- Two of these hold the root of each of a drone's four rotor arms, between a deck below and a plate above, 34 apart.
- Datum: the point midway between the two clamps, 17 above the deck.
- The arm is a carbon tube, 25 outside with a 1 mm wall. Its axis passes through the datum at 4° to the deck, rising on the front arms and falling on the rear ones.
- Clamp centres: 16 to each side of the datum along the arm.
- Deck nuts: M3, 16 to each side of the tube's axis. The screws come down through the plate.
- A 3 × 8 dowel in the inner clamp must stop the tube endwise and keep it from turning. The tube has a notch for it, 3.05 wide and open at the root end.
- Load: 42 N of lift, 362 out from the datum. That is 496 N on the outer clamp and 454 N on the inner one.
- The tube must come out for service.
- 240 a year; one part for all eight places is wanted.

One block, turned over as needed, serves front and rear, inner and outer. It is milled from 6061-T6, because nylon would creep under the screws' preload and let the tube loose.

The block is 39 × 34 and 8 thick. Its 25.04 bore is cut at 4° on an angle plate and crosses the block's middle 1.1 off centre, as the slope asks over 16 mm. A 1 mm slit runs from the bore to one side. Two M3 screws hold the block down, and the one on the slit's side also closes it on the tube.

Under 496 N the tube is pressed with 496 / (25 × 8) = 2.5 MPa, and each screw carries 248 N. Both mouths have a 0.8 lead-in, so the tube finds the second clamp. Every block has the 2.98 hole for the dowel's press fit, though only the inner ones use it.

The part in CadQuery (millimetres):

```python
"""Root clamp, drawn as the outer one of a front arm: X points out along the arm, Z up.
The origin is the block's centre, so the brief's datum lies at x = -16."""

import math
import cadquery as cq

CLEAR = {2: 2.4, 2.5: 2.9, 3: 3.4, 4: 4.5}
LEAD_IN = 0.3
PRESS = 0.02
PLAY = 0.04
DIHEDRAL = 4
TUBE_D = 25
CLAMP_T, CLAMP_W, CLAMP_H, CLAMP_SPAN, CLAMP_PITCH, SLIT = 8, 39, 34, 32, 32, 1
ROOT_SLIT_Z, CLAMP_LEAD_IN = 1, 0.8
KEY_L = 8
PIN_D = 3
SIDES = (1, -1)


def seat(at, d, depth, lead_in=LEAD_IN):
    """A fitting bore with a lead-in chamfer."""
    return (
        cq.Workplane("XZ", origin=at)
        .polyline([(0, 0), (d / 2 + lead_in, 0), (d / 2, lead_in), (d / 2, depth), (0, depth)])
        .close()
        .revolve(360, (0, 0, 0), (0, 1, 0))
    )


def clamp_mouth(side):
    return side * CLAMP_T / 2, 0, (CLAMP_SPAN + side * CLAMP_T) / 2 * math.tan(math.radians(DIHEDRAL))


slope = math.radians(DIHEDRAL)
axis = cq.Plane(origin=(-CLAMP_SPAN / 2, 0, 0), xDir=(0, 1, 0), normal=(math.cos(slope), 0, math.sin(slope)))
r = (TUBE_D + PLAY) / 2

tube = cq.Workplane(axis).circle(r).extrude(CLAMP_SPAN)
slit = (
    cq.Workplane("XY", origin=(0, 0, ROOT_SLIT_Z))
    .box(2 * CLAMP_T, CLAMP_W, SLIT, centered=(True, False, True))
)

clamp = (
    cq.Workplane("XY")
    .box(CLAMP_T, CLAMP_W, CLAMP_H)
    .faces(">Z")
    .workplane()
    .rarray(1, CLAMP_PITCH, 1, 2)
    .hole(CLEAR[3])
    .cut(tube)
    .cut(slit)
    .cut(seat((0, 0, -CLAMP_H / 2), PIN_D - PRESS, KEY_L))  # the inner clamp's key pin stops and clocks the tube
)
for side in SIDES:
    depth = -side * (CLAMP_LEAD_IN + 0.2)
    mouth = (
        cq.Workplane("XY", origin=clamp_mouth(side))
        .polyline([(0, 0), (0, r + CLAMP_LEAD_IN), (depth, r - 0.2), (depth, 0)])
        .close()
        .revolve(360, (0, 0, 0), (1, 0, 0))
    )
    clamp = clamp.cut(mouth)

result = clamp
```
